Behind the paint canister of a line-marking robot, a small shelf has to carry the emergency-stop bracket and pass two hoses and a cable to the space below. It spans two side sheets 250 mm apart, each with two 4.9 mm rivet holes 60 mm apart, 14 mm below the shelf's surface, and there is 125 mm of room fore and aft. Taking x forward from the midpoint between those rivets and y left from the centre, the lines pass at (-41, -62), (42, -104) and (0, 40), each in a rubber grommet for a 12 mm hole. The bracket's foot is riveted at x = ±30, y = -24, and its upright stands at y = -38. A slap on the stop button sends 115 N down that upright. Hands reach in here, paint drips on it, and 1,000 a year are wanted.

The load is light, but it lands near the middle of a 250 mm span: 115 N at 87 mm from one side gives 6.5 N m. A flat strip of 2 mm aluminium, 116 mm wide, would see about 85 MPa and would give noticeably under the stop button.

Folding up a 14 mm lip along the front and rear edges brings that down to about 23 MPa without thicker sheet. Two 24 mm lips turn down at the ends and take the rivets in the side sheets.

It is 5052, laser-cut and folded. The three 12 mm holes hold their grommets directly, and two rivet holes take the bracket's foot. Since people reach in here for hoses and couplings, the finished piece is tumbled to take the edge off every cut.

The part in build123d (millimetres):

```python
"""Service deck. X runs forward, y to the left, z up.

The midpoint between the side rivets lies at x = -570, and the shelf's upper surface at z = 380.
"""

import math
from build123d import *

def tan(angle):
    return math.tan(math.radians(angle))


Y = Vector(0, 1, 0)
Z = Vector(0, 0, 1)
THIN, SHEET, PLATE, THICK = 2, 3, 4, 5
BEND_R = {THIN: 2, SHEET: 4, PLATE: 5, THICK: 5}
LIP = 24  # a riveted lip
LIP_HOLE = 14  # from its root to its rivets
RIVET_HOLE = 4.9
LEAD_HOLE = 12
BAY_Y = 125
SERVICE_Z, SERVICE_X, GROMMET_AT = 380, (-626, -510), [(-611, -62), (-528, -104), (-570, 40)]
STOP_Z = 476
STOP_WALL_Y = -38


def flip(point, side=-1):
    point = Vector(point)
    return Vector(point.X, side * point.Y, point.Z)


def sites(way, *points):
    """Fastening sites: each lies where two pieces meet, with z toward the fastener's head."""
    way = Vector(way).normalized()
    return [Plane(Vector(p), x_dir=Y.cross(way) if abs(way.Y) < 0.9 else way.cross(Z), z_dir=way).location for p in points]


def pairs(way, *points):
    """Sites on the left, then their mirror images on the right."""
    return sites(way, *points) + sites(flip(way), *map(flip, points))


SERVICE_RIVETS = pairs(Y, *[(x, BAY_Y, SERVICE_Z - LIP_HOLE) for x in (-600, -540)])
STOP_RIVETS = sites(Y, *[(x, BAY_Y, STOP_Z - LIP_HOLE) for x in (-600, -540)]) + sites(-Z, *[(x, STOP_WALL_Y + LIP_HOLE, SERVICE_Z) for x in (-600, -540)])
GROMMET_SITES = sites(Z, *[(x, y, SERVICE_Z) for x, y in GROMMET_AT])


def outline(*corners):
    """A flat face through its corners. A corner is a point, or (point, radius)."""
    rounded = [c if len(tuple(c)) == 2 and not isinstance(tuple(c)[0], (int, float)) else (c, 0) for c in corners]
    face = Face(Wire.make_polygon([Vector(point) for point, _ in rounded]))
    for point, radius in rounded:
        if radius:
            face = face.fillet_2d(radius, [face.vertices().sort_by_distance(Vector(point))[0]])
    return face


def rod(d, low, high, mode=Mode.ADD):
    with Locations((0, 0, (low + high) / 2)):
        Cylinder(d / 2, abs(high - low), mode=mode)


def holes(places, d, low=-9, high=9):
    with Locations(*places):
        rod(d, low, high, Mode.SUBTRACT)


def band(a, b, way, reach, depth):
    """A strip along the line a to b that runs `depth` to one side of it and `reach` past each end."""
    along = (b - a).normalized()
    a, b = a - along * reach[0], b + along * reach[1]
    return outline(a - way, b - way, b + way * depth, a + way * depth)


def fold(t, toward, *panels, radii=None):
    """Folded sheet. Each panel is a list of corners on one skin, and the metal of the first lies `toward` that side.
    Every later panel begins with its bend line, which lies on an edge of an earlier one; that edge is set back for the bend."""
    whole = [outline(*panel) for panel in panels]
    points = [[Vector(c[0]) if len(tuple(c)) == 2 else Vector(c) for c in panel] for panel in panels]
    faces, normal = list(whole), whole[0].normal_at()
    normals, bends = [normal if normal.dot(toward) > 0 else -normal], []
    for child, (a, b, c, *_) in enumerate(points[1:], 1):
        along, middle = (b - a).normalized(), (a + b) / 2
        parent, p, q = next((k, p, q) for k in range(child) for p, q in zip(points[k], points[k][1:] + points[k][:1])
                            if (p - middle).length + (q - middle).length - (p - q).length < 1e-4)
        up = normals[parent]
        out = up.cross(along) * (-1 if whole[parent].is_inside(middle + up.cross(along)) else 1)
        rise = (c - a - along * (c - a).dot(along)).normalized()
        angle, r = math.degrees(math.atan2(rise.dot(up), rise.dot(out))), (radii or {}).get(child, BEND_R[t])
        skin_r = r + t if angle > 0 else -r
        setback = skin_r * tan(angle / 2)
        reach = [0 if whole[parent].is_inside(end + (end - other).normalized() + out * 0.1) else 3 * setback for end, other in ((p, q), (q, p))]
        faces[parent] = faces[parent].cut(band(p, q, -out, reach, setback)).face()
        faces[child] = faces[child].cut(band(a, b, rise, [3 * setback] * 2, setback)).face()
        normals.append(up.rotate(Axis((0, 0, 0), out.cross(up)), angle))
        bends.append((parent, child, a - out * setback, a + rise * setback, along, up, out.cross(up), skin_r, angle))
    solids = [Solid.extrude(face, normal * t) for face, normal in zip(faces, normals)]
    for parent, child, start, end, along, up, turn, skin_r, angle in bends:
        spans = [[(v.center() - line).dot(along) for v in faces[k].vertices() if (v.center() - line).cross(along).length < 1e-4] for k, line in ((parent, start), (child, end))]
        a, b = start + along * max(map(min, spans)), start + along * min(map(max, spans))
        solids.append(Solid.revolve(outline(a, b, b + up * t, a + up * t), abs(angle), Axis(start + up * skin_r, turn * angle)))
    add(solids[0].fuse(*solids[1:], tol=1e-5))


def lip(a, b, way, r=5):
    """A plain flange on the line a to b."""
    a, b = Vector(a), Vector(b)
    return [a, b, (b + way, r), (a + way, r)]


def mirrored(panel):
    return [(flip(c[0]), c[1]) if len(tuple(c)) == 2 else flip(c) for c in panel]


def symmetric(*left):
    """A panel from the corners of its left half."""
    return [*left, *mirrored(left)[::-1]]


def both(*panels):
    return [*panels, *map(mirrored, panels)]


(rear, front), y, z = SERVICE_X, BAY_Y, SERVICE_Z
with BuildPart() as deck:
    fold(THIN, -Z, symmetric((rear + THIN, y, z), (front - THIN, y, z)), *[lip((x, y - 5, z), (x, 5 - y, z), Z * 14) for x in (rear + THIN, front - THIN)],
         *both(lip((rear + 12, y, z), (front - 12, y, z), -Z * LIP)))
    holes(SERVICE_RIVETS + STOP_RIVETS[2:], RIVET_HOLE)
    holes(GROMMET_SITES, LEAD_HOLE)

result = deck.part
```
